Design the replaceable tip of a spring-loaded catch that holds an HSK-A63 holder in a tool changer's hook.

Datum: the end of the catch rod, on its axis, with X toward the tool.
- The rod has a 12 mm bore, 40 mm deep, and an M5 cone-point set screw 33 mm behind its end, on the side away from the tool axis. A 0.5 mm shim, 18 mm across, lies on the end face to set the catch's length.
- The tool axis is at X 47 and 18.5 mm to one side. The holder's flange has a 31.5 mm radius and a central groove 6.8 mm wide.
- A seated holder must push the catch back 0.5 mm. The rod's 260 N must then press it into the hook with over 100 N.
- The flange must be able to push the catch aside from either direction, within 5.5 mm of travel.
- The worst load is 850 N sideways at the tip.
- Coolant and sliding wear; 400 a year.

The inner ramp decides the grip. At 25° it turns 260 N along the rod into 260 × tan 25° = 121 N on the holder without friction, yet it is steep enough for the flange to push it back. As the holder slides home, a friction coefficient of 0.1 on the ramp (5.7°) leaves only 260 × tan 19.3° = 91 N, 9 N short of the 100 N asked. The rod's spring must give 320 N here, which leaves 112 N, before the catch is made. A similar ramp on the other side lets the flange in, and a 2 mm nose radius joins them.

The jaw is 12 mm thick, so it bears on the flange on both sides of the 6.8 mm groove.

I turn the head from 42CrMo4, mill the jaw, nitride it, and grind spigot and inner ramp. The jaw's flats run out on the neck in a 3 mm radius. In a plain corner between spigot and neck, the grinding wheel would leave a radius that keeps the shim from lying flat. So I turn a relief 2 mm wide and 0.3 mm deep into the spigot at the neck before nitriding; it sees at most 850 N × 21.5 mm / 144 mm³ = 127 MPa, which 42CrMo4 bears easily.

The spigot is 11.96 mm across and 39 mm long. At the rod's end, which lies within the relief, it sees 850 N × 20 mm / 144 mm³ = 118 MPa. Its conical dimple is 0.4 mm nearer the jaw than the set screw, so the screw's point presses on the far flank and pulls the head onto its shim.

The part in FreeCAD (millimetres):

```python
"""Catch head.

The origin is the back of the jaw on the rod's axis, 5 mm ahead of the rod's end; the tool axis is on the -Y side.
REACH and HEAD_X are measured from the shaft that turns the tool changer's arm.
"""

import FreeCAD as App
import Part
from FreeCAD import Vector
from math import cos, radians, tan

FLANGE_R = 31.5
REACH = 225  # shaft to tool centre
PLAY = 0.04  # taken off whatever slides in a bush, a reamed bore or a finished slot
RIB_PLAY = 0.05
ROD_Y = 18.5
HEAD_X, HEAD_W, HEAD_T, HEAD_FLAT, RUNOUT_R = 183, 25, 12, 8, 3
RAMP, NOSE_Y, NOSE_R = 25, -3, 2
PRESS = 0.5
NOSE_X = REACH - HEAD_X + PRESS - (FLANGE_R - RIB_PLAY) / cos(radians(RAMP)) + (ROD_Y + NOSE_Y) * tan(radians(RAMP))
NECK_D, NECK_L = 21.5, 4.5
SPIGOT_D, SPIGOT_L = 12, 39
RELIEF_W, RELIEF = 2, 0.3  # grinding relief at the neck, so that the shim lies flat
SHIM_T = 0.5
SET_AT = 33
DIMPLE_D, DRAW = 6, 0.4  # its dimple is off by DRAW, so that it pulls the head onto the shim and sets it square
DIMPLE_X = DRAW - SET_AT - SHIM_T - NECK_L
ROD_CHAMFER = 0.5


def section(points):
    """The half section of a turned piece."""
    corners = [Vector(x, 0, r) for x, r in points]
    return Part.Face(Part.makePolygon(corners + corners[:1]))


def head_outline():
    """The inner ramp bears on the holder's flange; the outer one lets the flange in."""
    heel = NOSE_X - (HEAD_W / 2 + NOSE_Y) * tan(radians(RAMP))
    points = [(0, -HEAD_W / 2), (heel, -HEAD_W / 2), (NOSE_X, NOSE_Y), (HEAD_FLAT, HEAD_W / 2), (0, HEAD_W / 2)]
    corners = [Vector(x, y, -HEAD_T / 2) for x, y in points]
    return Part.Face(Part.makePolygon(corners + corners[:1]))


spigot, end, c = (SPIGOT_D - PLAY) / 2, -NECK_L - SPIGOT_L, ROD_CHAMFER
head = section([(0, 0), (0, NECK_D / 2), (-NECK_L, NECK_D / 2), (-NECK_L, spigot - RELIEF), (-NECK_L - RELIEF_W, spigot - RELIEF),
                (-NECK_L - RELIEF_W, spigot), (end + c, spigot), (end, spigot - c), (end, 0)]).revolve(Vector(0, 0, 0), Vector(1, 0, 0), 360)

# The jaw's flats run out on the neck
runout_z = HEAD_T / 2 + RUNOUT_R
arc = Part.Arc(Vector(-RUNOUT_R, NECK_D, runout_z), Vector(0, NECK_D, HEAD_T / 2), Vector(RUNOUT_R, NECK_D, runout_z))
sides = Part.makePolygon([
    Vector(RUNOUT_R, NECK_D, runout_z),
    Vector(RUNOUT_R, NECK_D, NECK_D),
    Vector(-RUNOUT_R, NECK_D, NECK_D),
    Vector(-RUNOUT_R, NECK_D, runout_z),
])
runout = Part.Face(Part.Wire([arc.toShape()] + sides.Edges)).extrude(Vector(0, -2 * NECK_D, 0))
head = head.cut(runout).cut(runout.mirror(Vector(0, 0, 0), Vector(0, 0, 1)))

jaw = head_outline().extrude(Vector(0, 0, HEAD_T))
corners = [e for e in jaw.Edges if e.BoundBox.ZLength > HEAD_T / 2 and e.CenterOfMass.x > 1]
jaw = jaw.makeFillet(NOSE_R, corners)
head = head.fuse(jaw).removeSplitter()

# The dimple's cone runs on past the spigot's surface
dimple = Part.makeCone(0, DIMPLE_D, DIMPLE_D, Vector(DIMPLE_X, spigot - DIMPLE_D / 2, 0), Vector(0, 1, 0))
head = head.cut(dimple)

result = head
Part.show(result)
```
